- Job: hold a rotor arm's socket tube between the two centre plates of a multirotor aircraft. Two clamps, 38 mm apart between centres, hold each tube: one outer, one inner.
- Datum: the clamp's centre, midway between the plates, whose inner faces are 45 mm apart.
- Tube: 38 mm outside diameter, rising 3.5° outward. Its axis passes 1.16 mm above the datum in the outer clamp and 1.16 mm below it in the inner one.
- Plates: two 4.5 mm holes for M4 bolts, 22.5 mm either side of the datum across the tube.
- The inner clamp also sets the tube's roll and depth, by a 3 mm pin entering the tube from above, square to its axis.
- Load, worst on an inner clamp as a parachute opens: a sling pulls the tube up midway between the clamps with 675 N, while about 0.45 kg of arm, 430 mm outward from there, drags down at 15 g. That is 338 + 66 x 411 / 38 = 1,050 N up.
- Quantity: 1,200 a year, half in each position.

The outer and inner positions differ only in which way the bore is offset. A block turned end over end swaps the offset and keeps the slope, so one piece serves both.

It is sawn from 6061-T6 flat bar, 60 x 8 mm, and milled to 54 mm wide and to the plates' 45 mm gap. The 38 mm bore is cut with the block tilted 3.5°. At 1,050 N it bears on the tube at 1,050 / (38 x 8) = 3.5 MPa.

A 2 mm slit runs from the bore out through one side, across a bolt hole. The bolts that hold the plates therefore also close the clamp on the tube, and no separate clamping screw is needed.

The locating pin's hole runs from the bore through the lower face, square to the tube. Turned over as the inner clamp, the block has it on top. It is 2.98 mm, a press fit. About 2 mm of metal remains between bore and plate at the thinnest place.

CAD program (CadQuery, mm):

```python
"""Arm clamp."""

import math
import cadquery as cq

M4_HOLE = 4.5
DOWEL = 3
PRESS = 0.02
DIHEDRAL = 3.5
PLATE_GAP = 45
CLAMP_T, CLAMP_W, CLAMP_X, CLAMP_BOLT_Y, CLAMP_SLIT = 8, 54, 19, 22.5, 2
SOCKET_D = 38
SLOPE = math.tan(math.radians(DIHEDRAL))

socket = cq.Workplane("XY").transformed(
    offset=(0, 0, CLAMP_X * SLOPE), rotate=(0, 90 - DIHEDRAL, 0)
)
bore = socket.circle(SOCKET_D / 2).extrude(CLAMP_T, both=True)
slit = socket.box(CLAMP_SLIT, CLAMP_W, 2 * CLAMP_T, centered=(True, False, True))
# for the pin that sets the socket's roll and depth
pin = socket.transformed(rotate=(0, 90, 0)).circle((DOWEL - PRESS) / 2).extrude(PLATE_GAP)

block = (
    cq.Workplane("XY")
    .box(CLAMP_T, CLAMP_W, PLATE_GAP)
    .cut(bore)
    .cut(slit)
    .cut(pin)
    .faces(">Z")
    .workplane(origin=(0, 0, 0))
    .pushPoints([(0, -CLAMP_BOLT_Y), (0, CLAMP_BOLT_Y)])
    .hole(M4_HOLE)
)

result = block
```
